Every digit of the hand bends on one of these, so we need 100 a year.

The stack along the axis, starting at the fixed side:
- The digit's link or bone has a round seat, 4.5 mm in diameter and 0.8 mm deep. A 3.2 mm hole continues through it for a bolt from outside.
- Next comes a drum 5 mm wide, in a 5.2 mm space.
- Last comes a drive lever with a hub 3 mm thick.

Drum and lever both have 4.5 mm reamed bores and turn on the axle by up to 120°. The axle stays fixed to the seat. The worst load is about 160 N on the lever's hub. The lever must not come off or be pinched, however hard the bolt is tightened, and the fitter reaches the axle only from its two ends. Grease is applied once, at assembly.

Aluminium levers turning on a greased pin call for a bearing metal, so the axle is turned from phosphor bronze. At 4.46 mm it has 0.04 mm of play in the bores. The hub sees 160 / (4.46 × 3) = 12 MPa, which is modest for slow, greased swings.

Length settles the end play. From the floor of the seat, 0.8 + 5.2 + 3 + 0.1 = 9.1 mm brings the head 0.1 mm clear of the lever. The bolt pulls the axle onto that floor and can't squeeze the moving pieces.

The head is 6.5 mm across and only 0.6 mm thick. A 2.5 mm hexagon socket, 3 mm deep, is broached through it, so a key holds the axle while the bolt turns. An M3 thread fills the rest of the length. The far end has a slim lead-in to find the bores.

The model, in CadQuery:

```python
"""Knuckle axle. z = 0 is the underside of the head; the far end, at z = 9.1, stands on the floor of the seat."""

import cadquery as cq

M3 = 3
FACE_PLAY = 0.1
RUN = 0.04
MAIN_BORE = 4.5
LEAD = 0.3
SLEEVE_LEAD = (0.1, 0.3)
DRUM_W = 5
CHEEK = DRUM_W / 2 + FACE_PLAY  # from the drum's middle to the inner face of the link or bone, and to that of the lever
AXLE_SEAT, AXLE_HEAD, AXLE_HEAD_D, D_HUB = 0.8, 0.6, 6.5, 3  # the axle is bolted into a seat in the digit's link or bone; the drum and the lever's hub turn on it
AXLE_L = AXLE_SEAT + 2 * CHEEK + D_HUB + FACE_PLAY
AXLE_KEY, AXLE_KEY_L = 2.5, 3  # a hexagon key in its head holds the axle while the bolt is turned

r, head = (MAIN_BORE - RUN) / 2, AXLE_HEAD_D / 2
key = (
    cq.Workplane("XY", origin=(0, 0, -AXLE_HEAD))
    .polygon(6, AXLE_KEY, circumscribed=True)
    .extrude(AXLE_KEY_L)
    .rotate((0, 0, 0), (0, 0, 1), 30)
)
axle = (
    cq.Workplane("XZ")
    .polyline([(0, -AXLE_HEAD), (head - LEAD, -AXLE_HEAD), (head, LEAD - AXLE_HEAD), (head, 0), (r, 0), (r, AXLE_L - SLEEVE_LEAD[1]), (r - SLEEVE_LEAD[0], AXLE_L), (0, AXLE_L)])
    .close()
    .revolve(360, (0, 0), (0, 1))
    .cut(key)
    .faces(">Z").workplane(origin=(0, 0, 0))
    .hole(M3, AXLE_L + AXLE_HEAD - AXLE_KEY_L)
)

result = axle
```
